A robot's turntable must trip an inductive switch just before its hard stop, in both directions. Design the piece on the table that does it; 1,000 a year.

Datum: the table's axis and its flat top, with the piece at 0°. Two M6 threads lie 317 mm out and 14 mm either side of the centre line. Inboard, a round foot of 305 mm radius stands on the top. Screw heads limit the width to 62 mm either side.

The switch is screwed down opposite, at 180°, through slots that let it shift 3 mm toward the axis or away from it. At mid-slot its two sensing faces, 12 mm across, lie in one plane 356.5 mm from the axis, 44 mm either side of the centre line and centred 4 mm above the table top. They detect iron within 4 mm. Each must trip between 170° and 171.5° of turn, and nothing may touch them. There is no load beyond vibration; the air is damp and dusty.

An inductive switch sees plain steel best, so S235 plate does the job. It is 6 mm thick and lies straight on the table, covering the height of the sensing centres at 4 mm.

The tip sets the timing. Each sensing centre lies atan(44 / 356.5) = 7.0° from the rear. A tip 28 mm wide at 356 mm radius adds atan(14 / 356) = 2.25°. Its corner therefore reaches the centre at 180 − 7.0 − 2.25 = 170.7°, inside the window. There the gap is about 3 mm, and at the hard stop the tip still clears the plane by more than 2 mm. That is too far for a sure trip: the 4 mm range holds for a 12 mm square of steel, and this edge covers only 6 mm of the face's height. So the switch must be set 1 mm inward in its slots. The gap is then about 2 mm, the angle stays at 170.7°, and at the hard stop the tip still clears the faces by more than 1 mm.

Behind the tip the plate widens at 45° to 52 mm, which gives the two 6.6 mm screw holes good edges. Its inner edge at 308 mm clears the foot by 3 mm.

Laser cutting holds this outline without tooling. Tumbling takes off the burr, so the plate lies flat, and blackening gives light rust protection.

CAD program (CadQuery, mm):

```python
"""Switch cam."""

import cadquery as cq

CLEAR = {4: 4.5, 5: 5.5, 6: 6.6, 8: 9, 10: 11, 12: 13.5, 16: 17.5, 20: 24}

CAM_SCREWS = [(317, -14), (317, 14)]

result = (
    cq.Workplane("XY")
    .polyline([(356, 14), (344, 26), (308, 26), (308, -26), (344, -26), (356, -14)])
    .close()
    .extrude(6)
    .edges("|Z").edges("not <X").fillet(4)
    .edges("|Z").edges("<X").fillet(3)
    .faces(">Z").workplane(origin=(0, 0, 0))
    .pushPoints(CAM_SCREWS)
    .hole(CLEAR[6])
)
```
